This is the fixed skin along the left edge of a robot's back, beside a lift-out hatch. Measure from the robot's centre plane (x), a cross rail's centre line (y, rearward) and its top (z).

The rail is 20 mm wide with an M5 slot. A post on it fills x 211 to 231, and its bracket reaches in to 183. The hatch ends at x 149.5. The side wall's inner face is at x 267. Its top edge runs level at z 3 as far as y 10, then falls 6 degrees, and rounds at 130 mm radius into a vertical rear at y 340. The skin stops at z -154. Angles are glued under both long edges.

A removable rucksack lands here, with 20 x 3 mm magnets at x 228, 100 and 185 mm down the slope, onto steel discs glued below the skin. Its 12 mm locating peg is at x 236, 35 mm down. One a year.

Every bend runs across the strip, so it can be cut flat from 3 mm ABS on a router and bent hot over a form. A laser would melt the edges and give off toxic fumes. No mould is needed for a single piece.

It fills x 150 to 267, leaving a 0.5 mm seam to the hatch and butting against the side wall. Its section follows the wall's edge: a flat land on the rail, the 6 degree slope, then the 130 mm round down the rear.

The land is only 26 mm wide, to x 176, and takes one M5 screw at x 163. Farther out the strip starts 3 mm behind the post, so post and bracket stay clear.

The magnets drop into 23 mm holes, right through the skin, and touch the steel below. The peg's hole is 13 mm. With 0.5 mm of play all round against the magnets' 1.5 mm, the peg locates the rucksack and the magnets only hold it.

The model, in FreeCAD:

```python
"""Left back strip. Here y counts from the robot's front and z from the floor: the rail's centre line is at y 390, its top at z 409."""

import math
import FreeCAD as App
import Part
from FreeCAD import Vector

SKIN = 3  # ABS sheet of all flat and bent panels
BODY_HALF = 270
BODY_LENGTH = 730
RIM = 412
BACK_FROM = 400  # where the rim begins to fall
BACK_SLOPE = 6
BACK_SEAM = 150
BACK_LAND, LAND_R, LAND_END = 382, 24, 176  # the strip's flat front on the rail: its edge, its bend, and its outer end
BACK_START = 403  # front edge of the strips beside that land
STRIP_SCREW = 163
BACK_END_Z = 255
BACK_R = 130
PACK_MAGNETS = [(228, 500), (228, 585)]
PACK_PEG = (236, 435)
PEG_D = 12
PROFILE = 20
PLATE_T = 3  # the rail's top lies so far below the rim
REAR_Y = 390
RIM_TOP = RIM - PLATE_T
MAGNET_D = 20
MAGNET_HOLE = MAGNET_D + 3
PEG_HOLE = PEG_D + 1
CLEAR = {3: 3.4, 4: 4.5, 5: 5.5, 6: 6.6, 8: 9}  # clearance holes
X = Vector(1, 0, 0)
FAR = 1000


def sin(degrees):
    return math.sin(math.radians(degrees))


def cos(degrees):
    return math.cos(math.radians(degrees))


def tan(degrees):
    return math.tan(math.radians(degrees))


def at(x, y, z):
    return App.Placement(Vector(x, y, z), App.Rotation())


BACK = App.Placement(Vector(0, BACK_FROM, RIM), App.Rotation(X, -BACK_SLOPE))  # top of the back panel
PACK_SPOTS = [BACK * at(x, y - BACK_FROM, 0) for x, y in PACK_MAGNETS]
PEG_SPOT = BACK * at(PACK_PEG[0], PACK_PEG[1] - BACK_FROM, 0)


def outline(corners):
    """A polygon; a third number at a corner is its radius."""
    points = [Vector(BACK_SEAM, corner[0], corner[1]) for corner in corners]
    arcs = []
    ends = []  # where the outline enters and leaves each corner
    for i, (y, z, *radius) in enumerate(corners):
        p = points[i]
        if not radius:
            ends.append((p, p))
            continue
        r = radius[0]
        u = (points[i - 1] - p).normalize()
        v = (points[(i + 1) % len(points)] - p).normalize()
        half = math.degrees(u.getAngle(v)) / 2
        start = p + u * (r / tan(half))
        end = p + v * (r / tan(half))
        middle = p + (u + v).normalize() * (r / sin(half) - r)
        ends.append((start, end))
        arcs.append((i, Part.Arc(start, middle, end).toShape()))
    arcs = dict(arcs)
    edges = []
    for i in range(len(corners)):
        if i in arcs:
            edges.append(arcs[i])
        edges.append(Part.LineSegment(ends[i][1], ends[(i + 1) % len(ends)][0]).toShape())
    return Part.Face(Part.Wire(edges))


def back_top(y):
    return RIM - (y - BACK_FROM) * tan(BACK_SLOPE)


def back_section():
    """The back from the side: its land on the rim rail, its slope and its round."""
    knee = BACK_FROM - SKIN * tan(BACK_SLOPE / 2)
    return outline([(BACK_LAND, RIM), (BACK_FROM, RIM, LAND_R + SKIN), (BODY_LENGTH, back_top(BODY_LENGTH), BACK_R), (BODY_LENGTH, BACK_END_Z), (BODY_LENGTH - SKIN, BACK_END_Z),
                    (BODY_LENGTH - SKIN, back_top(BODY_LENGTH - SKIN) - SKIN / cos(BACK_SLOPE), BACK_R - SKIN), (knee, RIM_TOP, LAND_R), (BACK_LAND, RIM_TOP)])


def hole(spot, diameter):
    drill = Part.makeCylinder(diameter / 2, 3 * SKIN, Vector(0, 0, -1.5 * SKIN))
    return drill.transformed(spot.toMatrix())


strip = back_section().extrude(X * (BODY_HALF - SKIN - BACK_SEAM))

# clears the stop post
post = Part.makeBox(FAR, FAR, 2 * PROFILE, Vector(LAND_END, BACK_START - BACK_FROM - FAR, -PROFILE))
strip = strip.cut(post.transformed(BACK.toMatrix()))

strip = strip.cut(hole(at(STRIP_SCREW, REAR_Y, RIM), CLEAR[5]))
for spot in PACK_SPOTS:  # the rucksack's magnets and its peg drop in here
    strip = strip.cut(hole(spot, MAGNET_HOLE))
strip = strip.cut(hole(PEG_SPOT, PEG_HOLE))

result = strip
Part.show(result)
```
